- One sheet of a motor's stator core; the bonded stack is 12 mm high. All sizes are from the shaft axis.
- Seat inside the core: 44.9 mm diameter, with a groove of 1.3 mm radius centred at radius 23.1 mm to set the angle.
- Magnets turn outside, inner faces at radius 32.4 mm; 28 poles of 51 µWb each.
- 24 wound teeth, 15 degrees apart. Each takes eleven wires side by side, 0.59 mm over enamel, in two layers, on film 0.125 mm thick. The wire goes in from outside.
- Field reverses at 1,030 Hz for whole flights; core heat must stay low.
- Torque on the stack: 2.9 N m at most.
- 88,500 a year.

At 1,030 Hz eddy currents decide the sheet. Their loss goes with thickness squared, so 0.2 mm electrical steel has a third of the eddy loss of 0.35 mm. At 88,500 a year a progressive die is the sensible way to cut 24 slots.

The teeth are 3 mm wide: 51 µWb over 3 x 11.8 mm of steel is 1.4 T. The yoke carries half of that and is 1.7 mm deep, which gives 1.3 T. From slot floor to shoe there is 6.74 mm where the wires lie, just enough for eleven wires and the film at both ends.

Shoes 6.7 mm wide gather the magnets' flux and leave a mouth of about 1.5 mm for the wire. The tips stand at radius 32 mm, for a 0.4 mm gap. The bore is 45 mm, with a round key standing 0.6 mm in from it to enter the groove.

CAD program (CadQuery, mm):

```python
"""Lamination."""

from math import atan2, cos, degrees, hypot, radians, sin
import cadquery as cq

TEETH = 24
TOOTH_ANGLE = 360 / TEETH
STATOR_D = 64
STATOR_BORE = 45
SHEET_T = 0.2
TOOTH_W = 3
SLOT_FLOOR_R = 24.2
SHOE_R = 30.9  # room for eleven turns side by side
SHOE_W = 6.7
SLOT_CORNER = 0.4
SHOE_CORNER = 0.15
KEY_R, KEY_AT = 1.2, 23.1  # round key that clocks the core on the base


def polar(r, angle):
    return r * cos(radians(angle)), r * sin(radians(angle))


def turned(point, angle):
    """A point of the plane, turned about the axis."""
    return polar(hypot(*point), degrees(atan2(point[1], point[0])) + angle)


def slot_corners(inset=0.0):
    """Root and shoe corner of a slot that lies along +x, on its +y side, inset from the steel."""
    half, flank = TOOTH_ANGLE / 2, TOOTH_W / 2 + inset
    root_x = (SLOT_FLOOR_R + inset - flank * sin(radians(half))) / cos(radians(half))
    return turned((root_x, -flank), half), turned((SHOE_R - inset, -flank), half)


def slot_outline():
    """One winding slot along +x, open through the tooth tips: (corner, radius)."""
    shoe = [turned((x, -SHOE_W / 2), TOOTH_ANGLE / 2) for x in (SHOE_R, STATOR_D / 2 + SLOT_CORNER)]
    side = list(zip([*slot_corners(), *shoe], (SLOT_CORNER, SLOT_CORNER, SHOE_CORNER, SHOE_CORNER)))
    return [((x, -y), radius) for (x, y), radius in side] + side[::-1]


def slot_cutter():
    slot = cq.Workplane("XY").polyline([corner for corner, _ in slot_outline()]).close().extrude(SHEET_T)
    for corner, radius in slot_outline():
        slot = slot.edges(cq.selectors.NearestToPointSelector((*corner, SHEET_T / 2))).fillet(radius)
    return slot.val()


slot = slot_cutter()
key = cq.Workplane("XY").center(KEY_AT, 0).circle(KEY_R).extrude(SHEET_T)

result = (
    cq.Workplane("XY")
    .circle(STATOR_D / 2)
    .circle(STATOR_BORE / 2)
    .extrude(SHEET_T)
    .union(key)
    .polarArray(0, TOOTH_ANGLE / 2, 360, TEETH)
    .cutEach(lambda loc: slot.moved(loc))
)
```
